The crane's bridle ropes pass down through the 4.1 mm plastic flange of an ocean instrument, and this part must take their pull under the flange and lead it into two vertical M12 rods. With the datum midway between the rods, these stand at y = ±62 mm. Two 5 mm ropes come through at x 0, y −104 and at x 18, y 86, each ending in a stopper knot below. When the crane snatches, each rope pulls up with 430 N. M12 nuts, 18 mm across flats, bear on the underside. Above the flange, a 4 mm steel strap and an M12 lock nut on each rod hold flange and part down against the pull. The part returns from every dive and is used again in sea water for years. We need 100 a year.

Both ropes pull outside the rods, so this is a beam with two overhanging ends. The longer overhang is 42 mm and gives 430 × 42 = 18 N m at the rod. Laser-cut 316 plate, 8 mm thick, suits the repeated wetting and needs no tool.

The rod holes are 13 mm, and would cut an 18 mm bar down to 5 mm. So each sits in a 30 mm boss, which leaves 17 mm of steel, stressed to about 100 MPa against a yield near 205 MPa. The rest stays 18 mm wide. Fillets of 8 mm blend the arms into the bosses.

Each rope hole is 7 mm, with a countersink to 10 mm on the underside where the knot beds. After drilling, the strap is tumbled so that no edge cuts the rope.

CAD program (build123d, mm):

```python
"""Lifting strap."""

from math import hypot
from build123d import *

CLEAR = {3: 3.4, 4: 4.5, 5: 5.5, 6: 6.6, 8: 9, 10: 11, 12: 13}  # clearance holes, ISO 273
ROD_D, ROD_Y = 12, 62
LIFT_EYES = ((0, -104), (18, 86))  # from the middle of a pair of rods
ROPE_HOLE_D = 7
LIFT_W, LIFT_T, LIFT_BOSS, LIFT_FILLET, LIFT_SINK = 18, 8, 30, 8, 10  # under the flange; it leads the crane's pull into the rods

with BuildPart() as strap:
    with BuildSketch() as blank:
        SlotCenterToCenter(2 * ROD_Y, LIFT_W, rotation=90)
        for (x, y), rod in zip(LIFT_EYES, (-ROD_Y, ROD_Y)):
            SlotCenterPoint((x / 2, (y + rod) / 2), (x, y), LIFT_W)
        with GridLocations(1, 2 * ROD_Y, 1, 2):
            Circle(LIFT_BOSS / 2)
        fillet([v for v in blank.vertices() if abs(hypot(v.X, abs(v.Y) - ROD_Y) - LIFT_BOSS / 2) < 0.01 and abs(abs(v.Y) - ROD_Y) > 0.01], LIFT_FILLET)
        with GridLocations(1, 2 * ROD_Y, 1, 2):
            Circle(CLEAR[ROD_D] / 2, mode=Mode.SUBTRACT)
    extrude(amount=LIFT_T)
    with Locations(*[Pos(x, y) * Rot(180, 0, 0) for x, y in LIFT_EYES]):
        CounterSinkHole(ROPE_HOLE_D / 2, LIFT_SINK / 2, counter_sink_angle=90)  # the knot beds here

result = strap.part
```
